Four legs hold a flux hopper above the sheet-metal hood of a welding machine, and the hopper must lift off for cleaning. With its flux it weighs about 25 kg. Seen by the operator, the bolts sit 157 mm to the left and 199 mm to the right of the hopper's middle, 92 mm in front of it and 64 mm behind. Each leg takes one M6 bolt, which goes horizontally into a boss on the hopper's side, 152 mm above the hood's flat top; the leg's foot stands on that top, centred 75 mm nearer to the operator than the bolt. The bolts' positions vary by about half a millimetre, as hood and hopper are both welded. Production is 100 legs a year, painted, for indoor use.

The hopper's middle lies nearest to the left rear bolt, so that leg carries the most: 199/356 x 92/156, or a third of 25 kg, which is about 81 N. Since foot and bolt are 75 mm apart, this also bends the foot with 6.1 N m. A flat bar shape standing on edge takes that well: 20 mm wide and 5 thick, cut by laser from S235, it sees about 15 MPa at the foot.

The leg is a straight slanted strip. Its lower end is cut level, so it stands flat on the hood and gets a 22 mm weld on each face. The upper end widens to a 26 mm round eye, which keeps 9 mm of steel about the hole.

The hole is 7.5 mm for the M6 bolt. The 0.75 mm of clearance all round takes up the welding errors of hood and hopper, and the tightened bolt then holds by friction. Taking out the four bolts frees the hopper from its legs.

The part in OpenSCAD (millimetres):

```openscad
/*
Hopper stay: one leg, drawn lying flat.

The origin is the centre of the bolt hole; y points up and -x toward the operator, so the foot is at y = -152.
HOOD_TOP and STAY_Z are heights above the workshop floor.
*/

$fn = 96;

HOOD_TOP = 2210;
STAY_Z = 2362;
STAY_LEAN = 75;
STAY_W = 20;
STAY_T = 5;

drop = STAY_Z - HOOD_TOP;
half = STAY_W / 2 * norm([drop, STAY_LEAN]) / drop;

module stay() {
    linear_extrude(STAY_T)
        difference() {
            union() {
                polygon([[-half, 0], [-STAY_LEAN - half, -drop], [half - STAY_LEAN, -drop], [half, 0]]);
                circle(half + 2);
            }
            circle(d = 7.5);
        }
}

stay();
```
